- Carries a 100 x 60 mm circuit board behind a panel and presents its controls in front.
- Datum (mm): x and y from the board's middle, y forwards; z up from its standoffs' seats.
- Four standoffs at x ±45, y ±25: M3 studs 6 long, first 0.75 unthreaded. They must be earthed through this part.
- Panel front at y 31.3; slot 104 x 45, centred between M3 screws at x ±56, z 13.8.
- M12 plug at x 34.8, z 15.4: thread y 29.7 to 43.7, 8 needed free in front.
- Dials at x -16, 0, 11.2, z 13.6: marks 8 across, front at y 30.6.
- Lamps, 4 across, at x -38, -31, z 12.6, reaching y 34.
- Soldered leads at x -29 to -17, y -26 to -22, to stay open from below.
- Plug loads: 50 N inwards; 30 N sideways, 50 before the panel.
- Dry air, wiped with isopropanol; 1,500 a year.

The board lies flat and the controls face forwards, so one L-shaped sheet serves: a 100 x 62.5 mm plate and a 120 x 30 mm face whose ears rest on the panel. At 1,500 a year I turret punch it from 1.2 mm galvanised steel and bend it once.

The studs' undercut would leave only 0.45 mm of thread in plain sheet. Collars drawn 1.1 mm downwards raise that to 1.55 mm. Seats, threads and the backs of the ears stay free of the powder coat, for earthing.

The side pull is 1,500 N mm. The ear nearer the plug, 27.6 mm tall, takes up to 81 % of it, which gives 92 MPa of shear.

The plug hole is 13 mm, 0.5 mm clear all round, and 11.2 mm of thread stands in front. Dial holes of 9 mm show all the marks; lamp holes are 5 mm. All these face holes are punched flat, at least 7 mm from the bend. A rear notch, 80 x 10 mm, opens the soldered leads and leaves a 10 mm leg under each rear standoff.

The model, in CadQuery:

```python
"""Bracket. x and y as in the brief; z = 0 is the plate's underside, 1.2 mm below the standoffs' seats."""

import cadquery as cq

SHEET, BEND_R = 1.2, 1.2
PLATE_W, REAR_Y, FACE_Y = 100, -30, 32.5
FACE_W, FACE_H, FACE_CORNER = 120, 30, 0.5
NOTCH_W, NOTCH_D, NOTCH_R, LEG_CHAMFER = 80, 10, 0.6, 1
EAR_PITCH, EAR_HOLE = 112, 3.6
PLUG_HOLE = 13
DIAL_HOLE, LAMP_HOLE = 9, 5
COLLAR_H, COLLAR_TIP = 1.1, 3.7  # drawn out of the plate to carry the studs' thread, thinning toward the tip
BOARD_T = 1.6
POST_PITCH_X, POST_PITCH_Y = 90, 50
POSTS = [(i * POST_PITCH_X / 2, j * POST_PITCH_Y / 2) for j in (-1, 1) for i in (-1, 1)]
M3 = 3
POST_H = 6
BOARD_TOP = SHEET + POST_H + BOARD_T
PLUG_AT, PLUG_Z = (34.8, 20.5), 7.8
DIALS = [(x, 24.3) for x in (-16, 11.2, 0)]
DIAL_Z = 6
LAMPS, LAMP_Z = [(x, 28.5) for x in (-38, -31)], 5


def upright(y, z=0):
    """A workplane parallel to the face; it extrudes toward -y."""
    return cq.Workplane("XZ", origin=(0, y, z))


def face_holes():
    """x, height and diameter of the openings for panel screws, plug, dials and lamps."""
    return [*[(i * EAR_PITCH / 2, FACE_H / 2, EAR_HOLE) for i in (-1, 1)], (PLUG_AT[0], BOARD_TOP + PLUG_Z, PLUG_HOLE),
            *[(x, BOARD_TOP + DIAL_Z, DIAL_HOLE) for x, _ in DIALS], *[(x, BOARD_TOP + LAMP_Z, LAMP_HOLE) for x, _ in LAMPS]]


bend = BEND_R + SHEET
section = [(REAR_Y, 0), (FACE_Y, 0), (FACE_Y, FACE_H), (FACE_Y - SHEET, FACE_H), (FACE_Y - SHEET, SHEET), (REAR_Y, SHEET)]
bracket = (
    cq.Workplane("YZ")
    .polyline(section).close()
    .extrude(PLATE_W / 2, both=True)
    .edges("|X").edges(cq.selectors.NearestToPointSelector((0, FACE_Y - SHEET, SHEET))).fillet(BEND_R)
    .edges("|X").edges(cq.selectors.NearestToPointSelector((0, FACE_Y, 0))).fillet(bend)
)

# the ears begin where the bend ends
face = (
    upright(FACE_Y, bend)
    .rect(FACE_W, FACE_H - bend, centered=(True, False))
    .extrude(SHEET)
    .edges("|Y").fillet(FACE_CORNER)
)
bracket = bracket.union(face)

notch = (
    cq.Workplane(origin=(0, REAR_Y, 0))
    .rect(NOTCH_W, 2 * NOTCH_D)
    .extrude(SHEET)
    .edges("|Z").fillet(NOTCH_R)
)
bracket = bracket.cut(notch)

collar = cq.Solid.makeCone((M3 + SHEET) / 2, COLLAR_TIP / 2, COLLAR_H, dir=cq.Vector(0, 0, -1))
bracket = bracket.union(cq.Workplane().pushPoints(POSTS).eachpoint(lambda loc: collar.moved(loc)))
threads = (
    cq.Workplane(origin=(0, 0, -COLLAR_H))
    .pushPoints(POSTS)
    .circle(M3 / 2)  # tapped M3
    .extrude(COLLAR_H + SHEET)
)
bracket = bracket.cut(threads)

bracket = bracket.edges("|Z").edges("<Y").chamfer(LEG_CHAMFER)

for x, z, d in face_holes():
    bracket = bracket.cut(upright(FACE_Y).moveTo(x, z).circle(d / 2).extrude(SHEET))

result = bracket
```
